Design the name plate for the operator's side of a grinding spindle. It goes on a flat, painted, upright face of the housing, on a clear strip 25 mm high and about 200 mm long. A filler boss sits directly above the strip.

Two hammered drive screws hold it, on a level line 94 mm apart, with shanks 1.9 mm over their flutes and 3.2 mm heads. The name must be read from a few steps away and survive coolant mist and wiping. It carries no load. We need 300 a year, and the lettering may change between customers, so avoid anything that ties us to one pattern.

With lettering that may change, a dedicated tool makes no sense. The plate is laser cut from 1.5 mm aluminium 5052-H32 sheet, which resists coolant and is stiff enough to stay flat between two screws.

It is 102 x 19 mm, so it fits the 25 mm strip with room below the boss. The holes are 2.1 mm, 4 mm from each end on the centreline, and clear the shanks, which are 1.9 mm over their flutes.

The field is engraved 0.3 mm deep inside a 1.2 mm rim. Red paint makes it stand out, and the rim protects it when the plate is wiped. The screw heads sit in the field. A blank field names nothing, so the engraving leaves a name standing in letters 10 mm high, level with the rim and with the paint rubbed off their tops. The brief gives no name, so this plate reads SPINDLE. The word is 62 mm long, and the field is 16.6 mm high with 90.8 mm between the screw heads, so it fits, and a new customer needs only a new engraving file. The ends are bowed to an 18 mm radius and the corners hollowed by 3.5 mm. This is for looks, and the laser cuts it in the same pass.

The model, in FreeCAD:

```python
"""Name plate."""

import math

import FreeCAD as App
import Part
from FreeCAD import Vector

FIELD = 0.3
NAME_L = 102
NAME_H = 19
NAME_T = 1.5
NAME_SCREWS = 94
NAME_RIM, NAME_END_R, NAME_NOTCH = 1.2, 18, 3.5
PIN_CLEAR = 2.1
NAME = "SPINDLE"
LETTER_H = 10

# each letter's outline, then any counter, on a grid five units high
LETTERS = {
    "S": [[(0, 0), (4, 0), (4, 3), (1, 3), (1, 4), (4, 4), (4, 5), (0, 5), (0, 2), (3, 2), (3, 1), (0, 1)]],
    "P": [[(0, 0), (1, 0), (1, 2), (4, 2), (4, 5), (0, 5)], [(1, 3), (3, 3), (3, 4), (1, 4)]],
    "I": [[(0, 0), (1, 0), (1, 5), (0, 5)]],
    "N": [[(0, 0), (1, 0), (1, 3), (3, 0), (4, 0), (4, 5), (3, 5), (3, 2), (1, 5), (0, 5)]],
    "D": [[(0, 0), (3, 0), (4, 1), (4, 4), (3, 5), (0, 5)], [(1, 1), (3, 1), (3, 4), (1, 4)]],
    "L": [[(0, 0), (4, 0), (4, 1), (1, 1), (1, 5), (0, 5)]],
    "E": [[(0, 0), (4, 0), (4, 1), (1, 1), (1, 2), (3, 2), (3, 3), (1, 3), (1, 4), (4, 4), (4, 5), (0, 5)]],
}


def pair(apart, z):
    return [Vector(end * apart / 2, 0, z) for end in (-1, 1)]


def name_outline(inset=0, z=0):
    """Bowed ends and hollow corners."""
    end_r = NAME_END_R - inset
    notch_r = NAME_NOTCH + inset
    end_x = NAME_L / 2 - NAME_END_R
    notch_x, notch_y = NAME_L / 2 - 1, NAME_H / 2

    # where the notch meets the long side
    side_x = notch_x - math.sqrt(notch_r**2 - inset**2)
    side_y = NAME_H / 2 - inset

    # where the notch meets the bowed end
    apart = math.hypot(notch_x - end_x, notch_y)
    angle = math.atan2(notch_y, notch_x - end_x) - math.acos(
        (end_r**2 + apart**2 - notch_r**2) / (2 * end_r * apart)
    )
    bow_x = end_x + end_r * math.cos(angle)
    bow_y = end_r * math.sin(angle)

    # deepest point of the notch
    mid_x = notch_x - notch_r * math.sqrt(0.5)
    mid_y = notch_y - notch_r * math.sqrt(0.5)

    # one long side, notch, bowed end and notch, then the same half a turn on
    edges = []
    for s in (1, -1):
        start = Vector(-s * side_x, -s * side_y, z)
        side_low = Vector(s * side_x, -s * side_y, z)
        mid_low = Vector(s * mid_x, -s * mid_y, z)
        bow_low = Vector(s * bow_x, -s * bow_y, z)
        tip = Vector(s * (end_x + end_r), 0, z)
        bow_high = Vector(s * bow_x, s * bow_y, z)
        mid_high = Vector(s * mid_x, s * mid_y, z)
        side_high = Vector(s * side_x, s * side_y, z)
        edges += [
            Part.LineSegment(start, side_low).toShape(),
            Part.Arc(side_low, mid_low, bow_low).toShape(),
            Part.Arc(bow_low, tip, bow_high).toShape(),
            Part.Arc(bow_high, mid_high, side_high).toShape(),
        ]
    return Part.Face(Part.Wire(edges))


def name_letters():
    """The name in the middle of the field, level with the rim."""
    unit = LETTER_H / 5
    widths = [max(x for x, y in LETTERS[char][0]) for char in NAME]
    left = -(sum(widths) + len(NAME) - 1) / 2
    letters = []
    for char, width in zip(NAME, widths):
        solids = []
        for corners in LETTERS[char]:
            points = [
                Vector((left + x) * unit, (y - 2.5) * unit, NAME_T)
                for x, y in corners + corners[:1]
            ]
            face = Part.Face(Part.makePolygon(points))
            solids.append(face.extrude(Vector(0, 0, -FIELD)))
        letter = solids[0]
        for counter in solids[1:]:
            letter = letter.cut(counter)
        letters.append(letter)
        left += width + 1
    return letters


plate = name_outline().extrude(Vector(0, 0, NAME_T))
# the engraving goes round the letters
field = name_outline(NAME_RIM, NAME_T).extrude(Vector(0, 0, -FIELD))
for letter in name_letters():
    field = field.cut(letter)
plate = plate.cut(field)
for place in pair(NAME_SCREWS, 0):
    plate = plate.cut(Part.makeCylinder(PIN_CLEAR / 2, NAME_T, place))

result = plate
Part.show(result)
```
